Needed: the piece that shapes the flow through a balancing valve's seat and holds the seat washer. Heights are from the metal seat face with the valve shut.

- It fits on a disc with a flat shoulder at 0 and an M6 x 0.75 stud reaching down to -7 mm.
- It clamps a rubber washer, 16 x 7.8 x 2 mm, against that shoulder, squeezed 10 to 15%, and keeps the jet from lifting it.
- The seat bore is 15 mm in diameter from -1.9 to -6 mm, then 14.5 mm.
- The disc lifts 1.5 mm a turn for 5 turns. Once the washer has left its seat, the gap must grow with every tenth of a turn, to at least 110 mm².
- Water comes from below at up to 20.7 bar and 121 °C.
- It is fitted from below with a simple tool; 20,000 a year.

The gap between this piece and a 15 mm bore is the valve's flow curve, so the profile matters most. It is turned in brass C360 in one chucking with the thread, then parted off.

The cone starts at 14.7 mm, 0.15 mm clear of the bore all round, and narrows from its top edge on along a 9 mm arc to 7.5 mm at the tip. No part of this flank is cylindrical, so no part of a turn is dead once the washer is off its seat. After one turn the ring gap is π x 14.6 x 0.38 = 17 mm²; after five it is π x 12.2 x 3.3 = 126 mm².

An 8 mm spigot, 1.75 mm long, bottoms on the disc's shoulder and sets the washer's squeeze: 0.25 / 2 = 12.5%, whatever the tightening torque. A slot of 1.5 x 1.2 mm in the tip takes a screwdriver.

The part in FreeCAD (millimetres):

```python
"""Throttle cone. Screwed home on the disc's stud, it clamps the seat washer. It narrows from its top edge on, so the flow rises with every tenth of a turn."""

import math

import FreeCAD as App
import Part
from FreeCAD import Vector

STUD_D = 6
NOSE_D, NOSE_TOP, NOSE_END, NOSE_TIP_D, NOSE_R, NOSE_SLOT = 14.7, -1.75, -8.5, 7.5, 9, (1.5, 1.2)
SPIGOT_D = 8

tip = Vector(NOSE_TIP_D / 2, 0, NOSE_END)
rim = Vector(NOSE_D / 2, 0, NOSE_TOP)

# the flank bulges outwards
chord = rim - tip
sagitta = NOSE_R - math.sqrt(NOSE_R**2 - (chord.Length / 2) ** 2)
outward = Vector(chord.z, 0, -chord.x).normalize()
flank = Part.Arc(tip, (tip + rim) * 0.5 + outward * sagitta, rim).toShape()

sides = Part.makePolygon([
    rim,
    Vector(SPIGOT_D / 2, 0, NOSE_TOP),
    Vector(SPIGOT_D / 2, 0, 0),
    Vector(STUD_D / 2, 0, 0),
    Vector(STUD_D / 2, 0, NOSE_END),
    tip,
])
profile = Part.Face(Part.Wire([flank] + sides.Edges))
cone = profile.revolve(Vector(0, 0, 0), Vector(0, 0, 1), 360)

# for a screwdriver
slot = Part.makeBox(NOSE_D, NOSE_SLOT[0], NOSE_SLOT[1], Vector(-NOSE_D / 2, -NOSE_SLOT[0] / 2, NOSE_END))

result = cone.cut(slot)
Part.show(result)
```
